Floor of a welded steel column, under a small belt conveyor. x runs from the column's back, y from its middle.

- Fits between a back plate (front face x 5), two side walls (inner faces y ±220) and a front beam (rear face x 350), and is welded to them.
- The conveyor weighs 13 kg. It stands on two feet, each 202 x 30 mm, centred on x 243 at y -180 and y 200. Each is held by two M5 screws, 92 mm either side of its centre, that reach 5 mm below the foot.
- A 7 mm motor cable with a plug must rise from below at x 116, y 174.
- Dry indoor use. 120 needed a year.

This is a flat plate that ties four neighbours together and gives the conveyor a level seat. It is laser-cut from 5 mm S235, like other weldable sheet, and fills the whole 345 x 440 mm bay so that all four edges can be welded.

The conveyor's screws reach 5 mm down, so the plate's full thickness is thread: six turns of M5. No nuts are needed underneath, where a spanner would hardly reach. The four threads are tapped before welding.

For the cable I cut one window, 90 x 390 mm, centred on x 85. It passes the plug easily and leaves room for a hand. Its front edge is at x 130, 12 mm behind the conveyor's feet, so they rest on solid plate. The corners are rounded to 15 mm.

The part in FreeCAD (millimetres):

```python
"""Deck."""

import FreeCAD as App
import Part
from FreeCAD import Vector

HALF_W = 225
SIDE_T = 5
INNER = HALF_W - SIDE_T
TOE_X = 350
BACK_T = 5
DECK_WINDOW = (85, 90, 390)  # middle, length and width
BELT_X = 243
SOLE_Y = (-180, 200)
SOLE_HALF = 92


def through(shape, d, points):
    holes = [Part.makeCylinder(d / 2, SIDE_T + 2, Vector(x, y, -1)) for x, y in points]
    return shape.cut(holes)


SOLE_SCREWS = [(BELT_X + s * SOLE_HALF, y) for y in SOLE_Y for s in (-1, 1)]

middle, length, width = DECK_WINDOW
deck = Part.makeBox(TOE_X - BACK_T, 2 * INNER, SIDE_T, Vector(BACK_T, -INNER, 0))

window = Part.makeBox(length, width, SIDE_T + 2, Vector(middle - length / 2, -width / 2, -1))
corners = [
    e
    for e in window.Edges
    if e.BoundBox.ZLength > SIDE_T
]
window = window.makeFillet(15, corners)

deck = deck.cut(window)
deck = through(deck, 5, SOLE_SCREWS)

result = deck
Part.show(result)
```
